- Stands a thin mast upright on a drone's deck. The mast carries a satellite receiver with a compass, which should be well above the battery.
- The deck is an aluminium plate, 1.5 mm thick, with one 4.5 mm hole on the mast's axis.
- The mast is a plain round rod, 5 mm in diameter and 99 mm long. Its top must end at least 110 mm above the deck.
- A cable grommet's edge is 17 mm from the mast's axis.
- Mast and receiver weigh about 50 g, centred some 120 mm above the deck. Allow 3 g in any direction, and steady vibration from the rotors.
- One per aircraft, 200 a year.

The load is small, 0.05 × 29.4 × 0.12 = 0.18 N m, but a loose mast would shake the compass. The foot needs a broad seat and a long grip on the rod.

I turn it in one piece from 6061 bar. A flange 22 mm in diameter and 3 mm thick sits on the deck, 6 mm clear of the grommet. With 1 kN in the screw it resists about 11 N m before it tilts.

A 12 mm post rises to 26 mm. From the top a 5.1 mm socket goes 12 mm down, more than twice the rod's diameter, with 0.05 mm a side for adhesive. The rod then stands 14 mm above the deck and ends at 113 mm.

From below, an M4 thread 8 mm deep takes an M4 × 8 screw, of which 6.5 mm passes the plate. Nearly 4 mm of metal stays between its core hole and the socket, so adhesive can't run into the thread.

The model, in CadQuery:

```python
"""Mast foot."""

import cadquery as cq

PITCH = {3: 0.5, 4: 0.7, 5: 0.8, 8: 1.25, 10: 1.5}  # metric coarse threads
LEAD_IN = 0.4  # half the chamfer on the post's top edge
FOOT_D, FOOT_T, FOOT_POST_D, FOOT_H = 22, 3, 12, 26
FOOT_SOCKET, FOOT_THREAD, MAST_HOLE = 12, 8, 5.1


def tapped(part, face, d, depth):
    """A blind thread, with its core hole three pitches deeper."""
    part = part.faces(face).workplane().hole(d, depth)
    return part.faces(face).workplane().hole(d - PITCH[d], depth + 3 * PITCH[d])


foot = (
    cq.Workplane("XY")
    .circle(FOOT_D / 2)
    .extrude(FOOT_T)
    .faces(">Z")
    .workplane()
    .circle(FOOT_POST_D / 2)
    .extrude(FOOT_H - FOOT_T)
    .faces(">Z")
    .edges()
    .chamfer(2 * LEAD_IN)
    .faces(">Z")
    .workplane()
    .hole(MAST_HOLE, FOOT_SOCKET)
)
foot = tapped(foot, "<Z", 4, FOOT_THREAD)

result = foot
```
